Grippers bolt to the underside of this part, which hangs on the output of a robot's last reducer. The lower face is the datum and follows ISO 9409-1-125-6-M10. The reducer's output face is 40.5 mm above it, 112 mm across, with six M10 threads on a 60 mm circle and two 10 mm dowels, midway between threads and 120° apart on an 88 mm circle, that stand 12 mm out. The fixed reducer case begins 46.5 mm above the datum and must not be touched. A notched pointer on its side, 89 mm from the axis, ends 45.5 mm above the datum; at the axis's zero a notch in this part's upper rim must line up with it, 105° clockwise from the gripper's dowel hole as seen from above. Oil stands in the reducer's open centre, 24 mm across; it must be kept in, and fitters must be able to drain it with a gripper in place. The load is 110 kg, with up to 670 N m of turning torque. Washed daily, 1,000 a year.

Nearly everything here is round and has to run true, so I turn it from C45, 160 mm across and 44.5 mm high, and blacken it. The top clears the reducer's case by 2 mm.

A 112 mm recess, 4 mm deep, centres the flange on the output. Six M10 12.9 screws grip it: 6 × 48 kN × 0.15 × 30 mm = 1,300 N m by friction, twice the peak. The dowels then only set the angle. They stand in radial slots of 14 x 10.06 mm, so their spacing need not match the recess.

The screws' heads are sunk 19.5 mm from below, out of the gripper's way. That face has an 80 mm recess, six M10 threads and a 10 mm dowel hole.

An O-ring seat surrounds a closed 32 mm oil chamber. From it an 8 mm drain runs between two screws to an M14 plug in the rim, which a gripper does not cover.

The part in build123d (millimetres):

```python
"""Tool flange."""

import math
from collections import namedtuple
from build123d import *

Holes = namedtuple("Holes", "points d depth through", defaults=[False])
Reducer = namedtuple("Reducer", "carrier_r race_r case_r seal plate disc hold pins pin_r pin_d throw module sun planet gear journal cam post bore")


def polar(radius, angle, about=(0, 0)):
    return about[0] + radius * math.cos(math.radians(angle)), about[1] + radius * math.sin(math.radians(angle))


def ring(radius, count, start=0):
    return [polar(radius, start + 360 * k / count) for k in range(count)]


FLANGE_DROP = 251.5
POSE = {1: -90, 2: -40, 3: -20, 4: 0}
STOCK = 3
LEAD_IN = 0.8
PITCH = {4: 0.7, 5: 0.8, 6: 1, 8: 1.25, 10: 1.5, 12: 1.75, 16: 2, 19: 1, 20: 2.5, 25: 1.5, 30: 2, 32: 1.5, 36: 2, 40: 1.5, 50: 1.5, 14: 1.5}
CLEAR = {4: 4.5, 5: 5.5, 6: 6.6, 8: 9, 10: 11, 12: 13.5, 16: 17.5, 20: 22}
THIN_CORD = 2
SQUEEZED = 0.8
PLUG_D = 14
MARK = (3.175, 5)  # width and length of the notches that line up across each axis at its zero
WRIST_GEAR = Reducer(56, 66, 90, 6, 22, 8, 58, 28, 62, 5, 1.4, 1, 24, 48, 8, 12, 22, (42, 18, 12), 24)
POST_SPOTS = (90, 210, 330)
WRIST_OUTPUT = -211
PLUG_THREAD, PLUG_SPOT = Holes([(0, 0)], PLUG_D, 15), 21
TOOL_D, TOOL_H, TOOL_RECESS, TOOL_DOWEL = 160, 44.5, (80, 8), Holes([(62.5, 0)], 10, 14)  # ISO 9409-1-125-6-M10
TOOL_THREADS = Holes(ring(62.5, 6, 30), 10, 18)
WRIST_GEAR_TURN = 30  # sets the flange's screws to either side of its oil drain
OUTPUT_THREADS, TOOL_SCREWS = (Holes(ring(30, 6, turn), 10, 17) for turn in (0, WRIST_GEAR_TURN))
OUTPUT_DOWELS, FLANGE_DOWELS = (Holes([polar(44, post + turn) for post in POST_SPOTS[:2]], 10, 12) for turn in (0, WRIST_GEAR_TURN))
DOWEL_SLOT = (FLANGE_DOWELS.d + 4, FLANGE_DOWELS.d + 0.06)
TOOL_SCREW_SINK, TOOL_ORING = (17.5, 19.5), 34
SYNC_ANGLE = 255 - WRIST_GEAR_TURN


def steps(start, *lands, ends=LEAD_IN):
    """A turned contour (r, z) from lands (diameter, up to z); ends breaks both ends, negative in a bore."""
    points, z = [], start
    for d, to in lands:
        points += [(d / 2, z), (d / 2, to)]
        z = to
    (r0, z0), (r1, z1), cut = points[0], points[-1], abs(ends)
    return [(r0 - ends, z0), (r0, z0 + cut), *points[1:-1], (r1, z1 - cut), (r1 - ends, z1)] if ends else points


def turned(outside, inside=None):
    """A body of revolution between an outer and an inner contour, both rising in z."""
    inside = inside or [(0, outside[0][1]), (0, outside[-1][1])]
    with BuildPart() as body:
        with BuildSketch(Plane.XZ):
            Polygon(*outside, *inside[::-1], align=None)
        revolve(axis=Axis.Z)
    return body.part


def cut(plane, shape, points=((0, 0),)):
    add([plane * Pos(point) * shape for point in points], mode=Mode.SUBTRACT)


def spot_face(plane, d, stock=STOCK):
    cut(plane, Solid.make_cylinder(d / 2, stock + 1))


def seat(plane, lands):
    """A stepped bore of lands (diameter, depth) with a lead-in."""
    contour = steps(0, *lands, ends=0)
    (r, _), rest = contour[0], contour[1:]
    cut(plane, turned([(r, -z) for r, z in [(r + LEAD_IN + 0.5, -0.5), (r, LEAD_IN), *rest]][::-1]))


def drill(plane, points, d, depth):
    cut(plane.offset(-depth), Solid.make_cylinder(d / 2, depth + 1), points)


def core_depth(holes):
    return holes.depth + 2 * PITCH[holes.d]


def tap(plane, holes):
    """Tapped holes: a blind one ends in its core hole and the drill's point."""
    if holes.through:
        return drill(plane, holes.points, holes.d, holes.depth + 1)
    r, core, deep = holes.d / 2, round(holes.d - PITCH[holes.d], 1) / 2, core_depth(holes)
    point = core / math.tan(math.radians(59))
    cut(plane, turned([(core, -deep), (core, -holes.depth), (r, -holes.depth), (r, 1)], [(0, -deep - point), (0, 1)]), holes.points)


def mark(plane, radius, *angles):
    """Zero notches in the rim of a face."""
    drill(plane, [polar(radius, angle) for angle in angles], *MARK)


TOOL_SEAT = FLANGE_DROP + WRIST_OUTPUT
TOOL_ORING_SEAT = TOOL_SEAT - SQUEEZED * THIN_CORD
TOOL_FLANGE = (steps(0, (TOOL_D, TOOL_H), ends=1.5),
               [(0, 0), (0, 18), (16, 18), *steps(18, (32, TOOL_ORING_SEAT), (TOOL_ORING + 2 * THIN_CORD, TOOL_SEAT), (2 * WRIST_GEAR.carrier_r, TOOL_H), ends=-LEAD_IN)[2:]])
TOOL_FACE = Plane((0, 0, 0), (1, 0, 0), (0, 0, -1))
TOOL_MARK = SYNC_ANGLE + WRIST_GEAR_TURN + POSE[4]
TOOL_PLUG_FACE = Plane((4 - TOOL_D / 2, 0, 23), (0, 1, 0), (-1, 0, 0))
TOOL_DRAIN = (8, 66)
DOWEL_SLOT_FLOORS = [Plane((*at, TOOL_SEAT - FLANGE_DOWELS.depth - 1), (*at, 0), (0, 0, 1)) for at in FLANGE_DOWELS.points]

with BuildPart() as flange:
    add(turned(*TOOL_FLANGE))
    seat(TOOL_FACE, [TOOL_RECESS])
    tap(TOOL_FACE, TOOL_THREADS)
    drill(TOOL_FACE, *TOOL_DOWEL[:3])
    drill(TOOL_FACE, TOOL_SCREWS.points, CLEAR[10], TOOL_H)
    drill(TOOL_FACE, TOOL_SCREWS.points, *TOOL_SCREW_SINK)
    with BuildSketch(*DOWEL_SLOT_FLOORS):
        SlotOverall(*DOWEL_SLOT)
    extrude(amount=FLANGE_DOWELS.depth + 2, mode=Mode.SUBTRACT)
    mark(Plane.XY.offset(TOOL_H), TOOL_D / 2, TOOL_MARK)
    spot_face(TOOL_PLUG_FACE, PLUG_SPOT, 4)
    tap(TOOL_PLUG_FACE, PLUG_THREAD)
    drill(TOOL_PLUG_FACE, PLUG_THREAD.points, *TOOL_DRAIN)

result = flange.part
```
